- Job: stiffens the shelf that carries a press brake's ram motors, so that belt pull doesn't rock them.
- Datum: the corner where the shelf's underside meets the rear face of the upright crown plate, at 90°. The shelf is 19 mm thick and 382 deep. A fillet weld with legs up to 10 mm runs along this corner.
- The part joins both faces, in a plane 160 mm inboard of a motor's axis.
- Load: the motor unit weighs 56 kg, its axis 182 behind the datum. Its belt pulls forward, 85 above the datum, with 4.6 kN at peak; allow half as much again for pretension.
- Room: 20 either side of the plane (screw tips), 320 to the rear (motor cables), 130 down (grease tubes).
- Heated hall; the welded frame is stress-relieved as a whole.
- 120 a year.

The belt sets the load, not the weight: 6.9 kN × 85 mm is about 590 N m, trying to lift the shelf's rear edge. A triangular gusset takes this straight into the crown plate.

I make it 300 long, well past the motor's axis, and 100 high at the crown plate. The corner is cut off 15 x 15 so that the rib clears the shelf's weld, which leaves 85 mm of joint. Even alone, its middle 142 below the belt, the joint sees 6,900 × 142 / (19 × 85² / 6) = 43 MPa in bending. It is sized for stiffness.

The moment fades to the rear, so the lower edge slopes up. It stops at a nose 20 high, because a feather edge would burn away in welding; the lower end at the crown plate has a 20 mm flat too.

S235 welds easily, and in 19.05 mm the rib can be laser cut from the same plate as the shelf. It is flat and needs no machining.

CAD program (build123d, mm):

```python
"""Shelf rib."""

from build123d import *

SHELF_T = 19.05
SHELF_RIB_D = 300
SHELF_RIB_H = 100


def outline(*points):
    """A sketch through corners (u, v) or (u, v, radius)."""
    with BuildSketch() as sketch:
        Polygon(*[p[:2] for p in points], align=None)
        for u, v, radius in (p for p in points if len(p) == 3):
            fillet(sketch.vertices().sort_by_distance((u, v, 0))[0], radius)
    return sketch.sketch


def prism(axis, sketch, start, end, mode=Mode.ADD):
    """Extrudes a sketch along an axis; the sketch's u and v are y, z for X; x, z for Y; x, y for Z."""
    start, end = sorted((start, end))
    plane = {"X": Plane.YZ.offset(start), "Y": Plane.XZ.offset(-end), "Z": Plane.XY.offset(start)}[axis]
    extrude(plane * sketch, amount=end - start, dir=plane.z_dir, mode=mode)


with BuildPart() as rib:  # its corner is cut away for the shelf's weld
    prism("X", outline((15, 0), (0, -15), (0, -SHELF_RIB_H), (20, -SHELF_RIB_H), (SHELF_RIB_D, -20), (SHELF_RIB_D, 0)), -SHELF_T / 2, SHELF_T / 2)

result = rib.part
```
